Wiring box for the side of a pump motor, splashed with coolant. Datum: middle of the motor's mounting plate face; z away from the motor, y toward the tank.

- Mounting: M4 screws at (±17.5, ±11) and an earth screw at (0, 11). An O-ring in the plate, 50 mm bore, 2 mm cord, seals against the box.
- Motor leads: grommet for a 14 mm hole at (0, −4).
- Terminal block: 61 × 16 mm, 18 high, centred at y −25, on M4 studs at x ±26.
- Supply: M25 gland through the wall facing the tank, with a 30 mm hexagon locknut inside.
- Lid: seals on a plane through (0, −7.5, 34.5) that rises 25° toward the tank. Four M4 nuts, pressed into 5.4 mm holes, sit in that plane on 85 × 104 mm. The lid's rim is 103 × 112 mm, seen along z.

Need: 10,000 a year.

Splash rules out seams, so the box is drawn in one piece from 1.2 mm DC01, then restruck, trimmed, pierced and painted.

The sloping lid plane sets the wall heights. The wall facing the tank is about 56 mm high and the opposite one 13 mm, so a screwdriver reaches the terminals freely. The gland hole, 25.2 mm, sits 32 mm up the high wall, where the locknut's corners stay on flat metal, from 14.7 to 49.3 mm.

In plan the box is 83 × 92 mm. Vertical corners have 14 mm radius and the floor's edge 10 mm, to ease the draw. The bend into the flange has only 2.5 mm, about twice the sheet's thickness, and would tear the sheet if the box were drawn over it. So the die's edge must have 6 mm, five times the thickness, and a second stroke sharpens the bend to 2.5 mm before trimming. The floor stays flat under the whole O-ring.

A flange about 8 mm wide runs round the top for the lid's gasket. It would be too narrow for the nuts along the sides, but at the corners the 14 mm radius leaves 7 mm from nut centre to wall. The flange ends 2 mm inside the lid's rim, which hangs over it and sheds the coolant.

The part in build123d (millimetres):

```python
"""Terminal box."""

from build123d import *

NECK_SCREWS = (35, 22)
EARTH_AT = (0, 11)
LEAD_AT = (0, -4)
GROMMET_HOLE = 14
SHEET, BOX_W, BOX_L, BOX_Y, BOX_CORNER, BOX_EDGE, DIE_R = 1.2, 83, 92, -7.5, 14, 10, 2.5
SPLIT_H = 34.5
SPLIT_ANGLE = 25
LID_H = 63.5
RIM_W = 103
RIM_L = 112
RIM_R = 7
LID_SCREWS = (85, 104)
BLOCK_Y = -25
STUD_X = 26
SPLIT = Plane(Pos(0, BOX_Y, SPLIT_H) * Rot(SPLIT_ANGLE, 0, 0))  # top of the box's flange
FLANGE_INSET = 2
CLINCH_HOLE = 5.4
GLAND_H = 32
GLAND_HOLE = 25.2


def spots(pattern):
    return [(p.position.X, p.position.Y) for p in pattern]


NECK_HOLES = spots(GridLocations(*NECK_SCREWS, 2, 2))
NECK_TAPS = [*NECK_HOLES, EARTH_AT]
STUD_HOLES = [(-STUD_X, BLOCK_Y), (STUD_X, BLOCK_Y)]
LID_HOLES = spots(GridLocations(*LID_SCREWS, 2, 2))
CLEAR = {4: 4.5, 5: 5.5, 6: 6.6}
FLOOR_HOLES = [(GROMMET_HOLE, [LEAD_AT]), (CLEAR[4], NECK_TAPS), (4, STUD_HOLES)]


def rim_prism(inset):
    """The rim's outline, drawn through the whole height of the box."""
    with BuildPart() as p:
        with BuildSketch(Plane.XY.offset(-20)):
            with Locations((0, BOX_Y)):
                RectangleRounded(RIM_W - 2 * inset, RIM_L - 2 * inset, RIM_R - inset)
        extrude(amount=LID_H + 40)
    return p.part


def box_form(inset):
    """All that lies within the box's outer skin, or with an inset of one sheet within its inner skin."""
    with BuildPart() as p:
        with BuildSketch(Plane.XY.offset(inset)):
            with Locations((0, BOX_Y)):
                RectangleRounded(BOX_W - 2 * inset, BOX_L - 2 * inset, BOX_CORNER - inset)
        extrude(amount=LID_H + 10)
        fillet(p.edges().group_by(Axis.Z)[0], BOX_EDGE - inset)
        add(rim_prism(-20).split(SPLIT.offset(inset - SHEET), Keep.TOP))
        fillet(p.edges(Select.NEW), DIE_R + inset)
    return p.part


with BuildPart() as p:
    add(box_form(0))
    add(rim_prism(FLANGE_INSET), mode=Mode.INTERSECT)
    add(box_form(SHEET), mode=Mode.SUBTRACT)
    for d, places in FLOOR_HOLES:
        with Locations(*places):
            Hole(d / 2, 2 * SHEET)
    with Locations(Plane((0, BOX_Y + BOX_L / 2, GLAND_H), z_dir=(0, 1, 0))):
        Hole(GLAND_HOLE / 2, 2 * SHEET)
    with Locations(SPLIT), Locations(*LID_HOLES):
        Hole(CLINCH_HOLE / 2, 2 * SHEET)

result = p.part
```
